- Large bevel gear in a robot's wrist. It turns on a fixed pin and drives a small spur pinion on the same axis.
- Datum: the point where the motor's axis crosses this gear's axis; plus is toward the spur pinion.
- Mate: 12 teeth, module 1.5, profile shift +0.2, at a right angle. Ratio 5 to 1.
- Two ball bearings 10 × 22 × 6 on the pin, at −13 to −7 and −1 to +5 mm.
- The spur pinion's flange is 36 mm across and 4 mm thick, with its outer face at +15 mm.
- Room: casting walls 46.5 mm from the axis, a plate at +17 mm that begins 33 mm from the axis.
- Torque 6.5 N m in a brake stop. Grease.
- No bevel generator at the maker.
- 1,600 a year.

The ratio asks for 60 teeth. They take a profile shift of −0.2 to suit the pinion's +0.2. At 90.4 mm across, the gear clears the walls by more than 1 mm.

I turn the blank from 16MnCr5 and mill stub teeth with an end mill, which needs free run-out at their inner ends. So a ring-shaped groove lies between the teeth and the 42 mm hub. Case hardening follows.

The hub holds both bearings in 22 mm seats with a 6 mm land between them. The land sets their spacing, and the gear runs true on a short pin.

The back lies at +15 mm, 2 mm under the plate. It has a 36 mm recess, 4 mm deep, that centres the pinion's flange, and four M3 threads on a 29 mm circle in the thick of the hub.

CAD program (build123d, mm):

```python
"""Crown bevel. The brief's datum lies at z = 27, and its plus is +z."""

import math
from dataclasses import dataclass
from functools import cache
from typing import NamedTuple
from build123d import *

class Gear(NamedTuple):
    """Involute teeth, 20 degrees; one tooth points along +x."""
    module: float
    teeth: int
    shift: float = 0

    @property
    def radius(self):
        return self.module * self.teeth / 2

    @property
    def tip(self):
        return self.module * (self.teeth + 2 + 2 * self.shift)

    @property
    def backlash(self):
        """How much a finished spur tooth is under size; a mesh has twice this. Bevel teeth take BEVEL_BACKLASH instead."""
        return 0.02 * self.module


class Ring(NamedTuple):
    """A bearing, seal or washer."""
    bore: float
    outside: float
    width: float


class Turned(NamedTuple):
    """A turned shape: outside and inside as (diameter, z) with z rising. Square outer corners get the lead-in, but on the sharp diameter; square inner ones the root radius."""
    outside: tuple
    inside: tuple = ()
    lead: float = 0.5
    sharp: float = 0
    root: float = 0

    def section(self):
        inside = self.inside or ((0, self.outside[0][1]), (0, self.outside[-1][1]))
        corners = [Vector(d / 2, z) for d, z in (*self.outside, *inside[::-1])]
        points = []
        for before, corner, after in zip(corners[-1:] + corners, corners, corners[1:] + corners[:1]):
            come, go = corner - before, after - corner
            lead = min(self.lead, 0.4 * come.length, 0.4 * go.length)
            if abs(come.dot(go)) < 1e-9 < come.cross(go).Z and lead > 0.15 and 2 * corner.X not in (0, self.sharp):
                points += [corner - come.normalized() * lead, corner + go.normalized() * lead]
            else:
                points.append(corner)
        return [(p.X, p.Y) for p in points]


@dataclass(frozen=True, eq=False)
class Screws:
    """Screws along the z of a plane: the heads bear at seat, sunk so deep, and the tapped piece begins at joint."""
    d: int
    length: int
    points: list
    seat: float
    joint: float
    sunk: float = 0
    on: Plane = None
    kind: str = "ISO4762"

    @property
    def way(self):
        return 1 if self.seat > self.joint else -1

    @property
    def frame(self):
        return (self.on or Plane.XY).location

    @property
    def thread_end(self):
        return self.seat - self.way * (self.length + 2 * PITCH[self.d])

    def clear(self, frame=Location(), wider=0):
        """Cuts the clearance holes and counterbores."""
        hole = steps(self.joint - self.way, (CLEARANCE[self.d] + wider, self.seat), (COUNTERBORE[self.kind][self.d] + wider, self.seat + self.way * self.sunk))
        bore(hole if self.sunk else hole[:2], self.points, frame * self.frame)

    def tap(self, frame=Location(), through=None):
        """Cuts the tapped holes: blind, with the tap drill's run-on, or through to that z."""
        blind = steps(self.joint, (self.d, self.thread_end), (TAP_DRILL[self.d], self.thread_end - self.way * 2 * PITCH[self.d]))
        bore(blind if through is None else steps(self.joint, (self.d, through)), self.points, frame * self.frame)

    def threads(self):
        """The tapped holes' threads: diameter, pitch and both ends."""
        spot = lambda point, z: list((self.frame * Pos(*point, z)).position)
        return [{"male": False, "d": self.d, "pitch": PITCH[self.d], "from": spot(p, self.joint), "to": spot(p, self.thread_end)} for p in self.points]

    def at(self, *frames):
        screw = make_screw(self.kind, self.d, self.length)
        return [frame * self.frame * Pos(*point, self.seat) * Rot(90 - 90 * self.way, 0, 0) * screw for frame in frames for point in self.points]


def steps(start, *runs):
    """A stepped outline from z = start: each run is (diameter, the z where it ends)."""
    begins = (start, *(z for _, z in runs))
    return tuple(point for (d, end), begin in zip(runs, begins) for point in ((d, begin), (d, end)))


def polar(radius, angle, centre=(0, 0)):
    return centre[0] + radius * math.cos(math.radians(angle)), centre[1] + radius * math.sin(math.radians(angle))


def circle_of(count, diameter, first=0, centre=(0, 0)):
    return [polar(diameter / 2, first + 360 * k / count, centre) for k in range(count)]


FLOOR = Location()
OVER = Rot(180, 0, 0)
PITCH = {3: 0.5, 4: 0.7, 5: 0.8, 6: 1, 8: 1.25, 10: 1.5, 16: 1.5, 22: 1.5}
TAP_DRILL = {3: 2.5, 4: 3.3, 5: 4.2, 6: 5, 8: 6.8, 10: 8.5, 16: 14.5, 22: 20.5}
CLEARANCE = {3: 3.4, 4: 4.5, 5: 5.5, 6: 6.6, 8: 9, 10: 11}
COUNTERBORE = {"ISO4762": {3: 6.5, 4: 8, 5: 10, 6: 11, 8: 15, 10: 18}, "ISO7380": {4: 9, 5: 11, 6: 12, 8: 15}, "ISO4017": {3: 9}}
HEADS = {  # across, high, socket
    "ISO4762": {3: (5.5, 3, 2.5), 4: (7, 4, 3), 5: (8.5, 5, 4), 6: (10, 6, 5), 8: (13, 8, 6), 10: (16, 10, 8)},
    "ISO7380": {4: (7.6, 2.2, 2.5), 5: (9.5, 2.75, 3), 6: (10.5, 3.3, 4), 8: (14, 4.4, 5)},
    "ISO4017": {3: (5.5, 2, 0)},
}
TIGHT = 0.01  # the bearings' seats are twice this under 22 mm, for a press fit
CENTRE = [(0, 0)]
SMALL_BEARING = Ring(10, 22, 6)  # 6900
INPUT_BEVEL, CROWN_BEVEL = Gear(1.5, 12, 0.2), Gear(1.5, 60, -0.2)
INPUT_BEVEL_FACE = 10
BEVEL_ADDENDUM, BEVEL_DEDENDUM, BEVEL_BACKLASH, BEVEL_RUN_OUT = 0.8, 1, 0.01, 6
MOTOR_LANE = 27
CROWN_BEARINGS = (14, 26)
CROWN_RECESS = 38
CROWN_BACK = 42
PINION_FLANGE = 36
CROWN_BORE = SMALL_BEARING.outside - 2 * TIGHT
CROWN_SCREWS = Screws(3, 10, circle_of(4, 29, 45), CROWN_BACK, CROWN_RECESS)


def disc(diameter, centre=(0, 0)):
    with BuildSketch() as sketch:
        with Locations(tuple(centre)):
            Circle(diameter / 2)
    return sketch.face()


def hexagon(flats):
    with BuildSketch() as sketch:
        RegularPolygon(flats / 2, 6, major_radius=False)
    return sketch.face()


def polygon(points):
    return Face(Wire.make_polygon(points))


def rounded_polygon(corners):
    """Corners are (x, y), or (x, y, radius)."""
    face = polygon([corner[:2] for corner in corners])
    for x, y, *radius in corners:
        if any(radius):
            face = face.fillet_2d(*radius, face.vertices().sort_by_distance((x, y))[:1])
    return face


def half_tooth(gear, radius, backlash):
    """Half the angle, in degrees, that a tooth takes at this radius."""
    pressure = math.radians(20)
    roll = math.acos(min(gear.radius * math.cos(pressure) / radius, 1))
    thick = gear.module * (math.pi / 2 + 2 * gear.shift * math.tan(pressure)) - backlash
    return math.degrees(thick / 2 / gear.radius + math.tan(pressure) - pressure - math.tan(roll) + roll)


def on_cone(gear, mate, height, inward=0):
    """(diameter, distance from the apex along the axis) of a point of a bevel gear: so many modules plus the profile shift over the pitch cone, so far in from the heel."""
    cone, length = math.atan2(gear.teeth, mate.teeth), math.hypot(gear.radius, mate.radius)
    rise, shrink = (height + gear.shift) * gear.module, 1 - inward / length
    return 2 * shrink * (gear.radius + rise * math.cos(cone)), shrink * (mate.radius - rise * math.sin(cone))


def bevel_flank(gear, mate):
    """One flank of a bevel gear's gap at the heel, from root to tip, with the apex at the origin and the gap toward +x."""
    cone = math.atan2(gear.teeth, mate.teeth)
    spur = Gear(gear.module, gear.teeth / math.cos(cone), gear.shift)
    points = []
    for height in (k / 4 - BEVEL_DEDENDUM for k in range(10)):
        radius = spur.radius + (height + gear.shift) * gear.module
        out, across = polar(radius, 180 / spur.teeth - half_tooth(spur, radius, BEVEL_BACKLASH))
        points.append(Vector(gear.radius + (out - spur.radius) * math.cos(cone), across, mate.radius - (out - spur.radius) * math.sin(cone)))
    return points


def block(outline, start, end, draft=0, edge=0):
    """The outline drawn from z = start to end, narrowing by the draft, with its far edge rounded."""
    face = outline if end > start else outline.mirror(Plane.XZ)
    with BuildPart() as drawn:
        extrude(face if face.normal_at().Z > 0 else -face, abs(end - start), taper=draft)
        if edge:
            fillet(drawn.faces().sort_by(Axis.Z)[-1].edges(), edge)
    return Pos(0, 0, start) * (FLOOR if end > start else OVER) * drawn.part


def pad(outline, start, end, draft=0, edge=0, on=FLOOR):
    add(on * block(outline, start, end, draft, edge))


def pocket(outline, start, end, draft=0, edge=0, on=FLOOR):
    add(on * block(outline, start, end, draft, edge), mode=Mode.SUBTRACT)


def spun(section):
    return Solid.revolve(Plane.XZ * rounded_polygon(section), 360, Axis.Z)


def hollow_corner(before, corner, after):
    return (Vector(corner) - Vector(before)).cross(Vector(after) - Vector(corner)).Z < -1e-9


def turn(shape, on=FLOOR):
    section = shape.section()
    add(on * spun([(*corner, shape.root * hollow_corner(before, corner, after)) for before, corner, after in zip(section[-1:] + section, section, section[1:] + section[:1])]))


def bore(outline, points=CENTRE, on=FLOOR):
    """Round holes whose outline is (diameter, z) from end to end."""
    hole = spun([(0, outline[0][1]), *((d / 2, z) for d, z in outline), (0, outline[-1][1])])
    add([on * Pos(*point) * hole for point in points], mode=Mode.SUBTRACT)


def cut_bevel_teeth(gear, mate, width, apex=FLOOR):
    length, sections = math.hypot(gear.radius, mate.radius), []
    for share in (1 + BEVEL_RUN_OUT / length, 1 - (width + 2.5) / length):
        left, right = [[Vector(p.X, hand * p.Y, p.Z) * share for p in bevel_flank(gear, mate)] for hand in (1, -1)]
        sections.append(Wire([Edge.make_spline(left), Edge.make_line(left[-1], right[-1]), Edge.make_spline(right[::-1]), Edge.make_line(right[0], left[0])]))
    gap = Solid.make_loft(sections, ruled=True)
    add([apex * Rot(0, 0, (k + 0.5) * 360 / gear.teeth) * gap for k in range(gear.teeth)], mode=Mode.SUBTRACT)


def crown_bevel_blank():
    heel_root, heel, toe, toe_root = [(d, MOTOR_LANE + z) for d, z in (on_cone(CROWN_BEVEL, INPUT_BEVEL, *spot) for spot in
                                      ((-1.6, 0), (BEVEL_ADDENDUM, 0), (BEVEL_ADDENDUM, INPUT_BEVEL_FACE), (-2.5, INPUT_BEVEL_FACE)))]
    inside = steps(CROWN_BEARINGS[0], (CROWN_BORE, CROWN_BEARINGS[0] + SMALL_BEARING.width), (19.5, CROWN_BEARINGS[1]), (CROWN_BORE, CROWN_RECESS), (PINION_FLANGE, CROWN_BACK))
    return Turned(((42, CROWN_BEARINGS[0]), (42, toe[1]), toe, heel, (heel[0], CROWN_BACK)), inside, 0.3)


@cache
def make_crown_bevel():
    blank = crown_bevel_blank()
    with BuildPart() as bevel:
        turn(blank)
        pocket(disc(blank.outside[2][0]) - disc(blank.outside[0][0]), MOTOR_LANE, CROWN_RECESS - 1)  # run-out for the teeth
        CROWN_SCREWS.tap()
        cut_bevel_teeth(CROWN_BEVEL, INPUT_BEVEL, INPUT_BEVEL_FACE, Pos(0, 0, MOTOR_LANE))
    return bevel.part


@cache
def make_screw(kind, d, length):
    across, high, socket = HEADS[kind][d]
    with BuildPart() as screw:
        pad(disc(d), -length, 0)
        if socket:
            pad(disc(across), 0, high, edge=high * (0.1 if kind == "ISO4762" else 0.75))
            pocket(hexagon(socket), high, 0.45 * high)
        else:
            pad(hexagon(across), 0, high)
    return screw.part


result = make_crown_bevel()
```
